We need the front wall of a sheet hood over a pump stage. It lets cooling air in to a fan. Datum is the shaft axis in the wall's front plane; y towards the tank, z up.

The hood's 1.5 mm skin joins it at the outer side, y −135, and the top, z 155. The skin starts 7.5 mm behind the front plane, save for a tongue at its rounded top outer corner, which starts 2.25 mm behind and shuts the corner between the wall's two edges, and ends below at z −112. The tank's wall stands at y 93, with a round hollow of radius 112 about y 9, z −13, which the wall should close. The 200 mm fan's blades start 13 mm behind. A grille, 172 mm square and perforated within 147 mm, goes on the inside. A 6 mm oil tube crosses the plane at y 83, z −99, and the hood is slid on over it from the −y side. A hand on the roof puts 100 N on this wall. 400 a year.

The outline follows the neighbours, so I cut it by laser from 1.5 mm DC01, the skin's own thickness. Straight along the tank at y 91, it bulges into the hollow at a radius of 108 mm and leaves 4 mm there.

Top and outer side are bent back with a 4.5 mm outside radius and end 7.5 mm behind the front. They meet the skin edge to edge, so the seams can be welded and dressed flush. The bends also stiffen the wall where the hand load comes in.

The air opening is 156 mm. It clears all the grille's holes and leaves an 8 mm lap at the sides. That is too narrow for spot welds in 1.5 mm sheet, which want about 16 mm, so they go in the grille's four corners, 14 mm in from both its edges and 24 mm from the opening. At the lower corner a notch, open towards the tank, lets the wall slide over the oil tube, with 2 mm beside it and 3 mm above.

The part in build123d (millimetres):

```python
"""Hood front, in the product's axes: z = 0 is the floor, the shaft axis lies at y = 0, z = 135, and x runs back from the wall's front plane."""

from collections import namedtuple
from build123d import *

AXIS_Z = 135
STAGE_X = 156
TANK_X = -4
TANK_Y = 183
FOOT_H = 30
GASKET_T = 1
STAGE_L = 130
JET_Y = -66
GALLERY_Y = -31
OIL_FACE = -92
OIL_Z = 11
TANK_L = 338
TANK_H = 260
RECESS_AT, RECESS_R = (9, 122), 112  # hollow for the fan, in the product's y and z
FRAME_T = 20
WELL_Z = 80
SPIN_ON_AT = (-33, 49)
FEED_FACE = -94
BRACKET_D = 78
HOOD_SIDE = -135
HOOD_EDGE = 91
HOOD_LOW = 23
HOOD_T = 1.5
HOOD_R = 4.5
HOOD_LIP = 7.5
HOOD_TOP = FOOT_H + TANK_H
INTAKE_D = 156
BANJO_H = 12
TUBE_STOP = 14
RETURN_Y = 83
ARROW_Z = 260  # the way of rotation is cut in the hood's back
STAY_AT = (-58, -73)
WELD_NUT_HOLE = 8
X, Y, Z = Vector(1, 0, 0), Vector(0, 1, 0), Vector(0, 0, 1)
BOTH = (-1, 1)
Holes = namedtuple("Holes", "at out drill depth thread pitch tapped", defaults=(0, 0, 0))
OILWAY = {s: Holes([(0, OIL_FACE, s * OIL_Z)], -Y, 9, end - OIL_FACE, 10, 1, 12) for s, end in ((-1, JET_Y + 4), (1, GALLERY_Y + 4))}
RETURN_PORT = Holes([(0, 40, WELL_Z + 6)], -X, 9, FRAME_T + 2, 10, 1, 12)
FEED_PORT = Holes([(FEED_FACE, SPIN_ON_AT[1], OIL_Z)], -X, 9, 59, 10, 1, 12)


def seats(holes, lift=0):
    return [Plane(Vector(p) + holes.out * lift, z_dir=holes.out).location for p in holes.at]


def strip(points, thickness, radius, width):
    """Bent sheet from the (y, z) corners of its middle line."""
    with BuildPart() as sheet:
        with BuildLine(Plane.YZ) as path:
            FilletPolyline(*points, radius=radius + thickness / 2)
        with BuildSketch(Plane(path.line @ 0, x_dir=X, z_dir=path.line % 0)):
            Rectangle(width, thickness)
        sweep()
    return sheet.part


def hood_face(front):
    """The flat of an end of the hood in y and z, as far as its two bends."""
    with BuildSketch() as face:
        if front:
            with Locations(RECESS_AT):
                Circle(RECESS_R - 4)  # follows the tank's hollow
                Rectangle(2 * RECESS_R, 150, mode=Mode.INTERSECT)
        with Locations((HOOD_SIDE + HOOD_R, HOOD_LOW)):
            Rectangle(HOOD_EDGE - HOOD_SIDE - HOOD_R, HOOD_TOP - HOOD_R - HOOD_LOW, align=Align.MIN)
        if front:
            with Locations((RETURN_Y + 10, FAN_JET.Z - 9)):
                RectangleRounded(30, 30, 5, mode=Mode.SUBTRACT)  # for the return line
            with Locations((0, AXIS_Z)):
                Circle(INTAKE_D / 2, mode=Mode.SUBTRACT)
        else:
            with Locations((-BRACKET_D / 2 - 6, AXIS_Z + BRACKET_D / 2 + 6)):
                RectangleRounded(300, 300, BRACKET_D / 2 + 6, align=(Align.MIN, Align.MAX), mode=Mode.SUBTRACT)
            with Locations((STAY_AT[0], AXIS_Z + STAY_AT[1])):
                Circle(WELD_NUT_HOLE / 2, mode=Mode.SUBTRACT)
            with Locations((0, ARROW_Z)):
                Polygon((-25, 0), (-11, -6), (-11, -2.5), (25, -2.5), (25, 2.5), (-11, 2.5), (-11, 6), align=None, mode=Mode.SUBTRACT)
    return face.sketch


def on_axis(x):
    return Plane((x, 0, AXIS_Z), x_dir=Y, z_dir=X).location


def port(frame, holes, toward):
    seat = frame * seats(holes)[0]
    return Plane(seat.position, x_dir=toward, z_dir=seat.z_axis.direction).location


def point(frame, *at):
    return (frame * Pos(*at)).position


PLATES = {s: on_axis(STAGE_X + s * STAGE_L / 2) for s in BOTH}
TANK = Pos(TANK_X, TANK_Y, FOOT_H)
SERVICE = TANK * Plane.YZ.offset(TANK_L + GASKET_T).location
BANJOS = [port(TANK, RETURN_PORT, -Z), port(PLATES[-1], OILWAY[-1], Y), port(SERVICE, FEED_PORT, -X), port(PLATES[1], OILWAY[1], X)]
WELL, FAN_JET, SUMP, DRIVE_JET = [point(b, TUBE_STOP, 0, 1 + BANJO_H / 2) for b in BANJOS]
front = True

y, z, mid = HOOD_SIDE + HOOD_R, HOOD_TOP - HOOD_R, HOOD_T / 2
lip = [(-5, mid), (HOOD_R - mid, mid), (HOOD_R - mid, HOOD_LIP)]
with BuildPart() as end:
    extrude(Plane.YZ * hood_face(front), amount=HOOD_T)
    with Locations(Plane((0, (y + HOOD_EDGE) / 2, z), x_dir=Y, z_dir=X)):
        add(strip(lip, HOOD_T, HOOD_R - HOOD_T, HOOD_EDGE - y))
    with Locations(Plane((0, y, (z + HOOD_LOW) / 2), x_dir=Z, z_dir=X)):
        add(strip(lip, HOOD_T, HOOD_R - HOOD_T, z - HOOD_LOW))
    if not front:
        mirror(about=Plane.YZ, mode=Mode.REPLACE)

result = end.part
```
